- The face of a laboratory shaker's control panel: it seals the panel, and its keys are pressed through it with gloves on.
- Datum: middle of the sloping panel's lower edge; x across, s up the slope. The panel is flat from s 3.5 to 61 and 335 mm wide.
- Six key plungers, Ø3.5, end 0.5 mm proud of the panel and travel 0.3 mm. Start/stop and short mix: x ±89.5, s 33.5. Up and down for two values: x ±17.5 and ±42.5, s 16.
- Two displays, 40 x 16 mm, at x ±30, s 33.5, behind tinted panes of 54 x 20 mm that need holding at their edges.
- A key may take 5 N, of which its switch uses 1.6.
- Wiped with water and 70% ethanol.
- 1,500 a year.

One sheet without gaps at the keys seals best, so the keys are raised pads in a polyester film. PET stands ethanol and repeated flexing. At 0.254 mm it can be embossed by about twice its thickness, which just gives the 0.5 mm that the plungers need. The pads are formed warm with walls at 45°, and the outline and windows are then routed.

The film is 268 x 53 mm with 5 mm corners, which keeps it on the flat of the panel. The single keys get round pads of 14 mm. Each pair of up and down keys shares a slot-shaped pad of 42 x 11 mm, so the film flexes over a longer span than with two small pads. The windows are 50 x 16.5 mm and lap the panes by about 2 mm all round, where adhesive holds them. The force at the finger is to be tested.

CAD program (OpenSCAD, mm):

```openscad
// Overlay.

$fn = 96;

overlay_l = 268;
overlay_w = 53;
overlay_t = 0.254;  // 10 mil film
overlay_r = 5;
overlay_s = 32.5;
window = [50, 16.5];
window_r = 2.5;
window_x = 30;
window_s = 33.5;
round_key_d = 14;
round_key_x = 89.5;
arrow_key = [42, 11];
arrow_s = 16;
emboss = 0.5;
eps = 0.01;

windows = [for (i = [-1, 1]) [i * window_x, window_s]];
round_keys = [for (i = [-1, 1]) [i * round_key_x, window_s]];
arrow_keys = [for (p = windows) [p[0], arrow_s]];

module rounded_rectangle(size, r) {
    offset(r = r)
        square([size[0] - 2 * r, size[1] - 2 * r], center = true);
}

module overlay_blank() {
    difference() {
        translate([0, overlay_s])
            rounded_rectangle([overlay_l, overlay_w], overlay_r);
        for (p = windows)
            translate(p)
                rounded_rectangle(window, window_r);
    }
}

// A pad with 45 degree sides; its foot runs on by eps below z = 0.
module key_pad(size) {
    r = size[1] / 2;
    hull()
        for (i = [-1, 1])
            translate([i * (size[0] / 2 - r), 0, -eps])
                cylinder(h = emboss + eps, r1 = r + eps, r2 = r - emboss);
}

// The six keys, as four embossed pads that stand on z = 0.
module key_pads() {
    for (p = round_keys)
        translate(p)
            key_pad([round_key_d, round_key_d]);
    for (p = arrow_keys)
        translate(p)
            key_pad(arrow_key);
}

difference() {
    union() {
        linear_extrude(height = overlay_t)
            overlay_blank();
        translate([0, 0, overlay_t])
            key_pads();
    }
    key_pads();
}
```
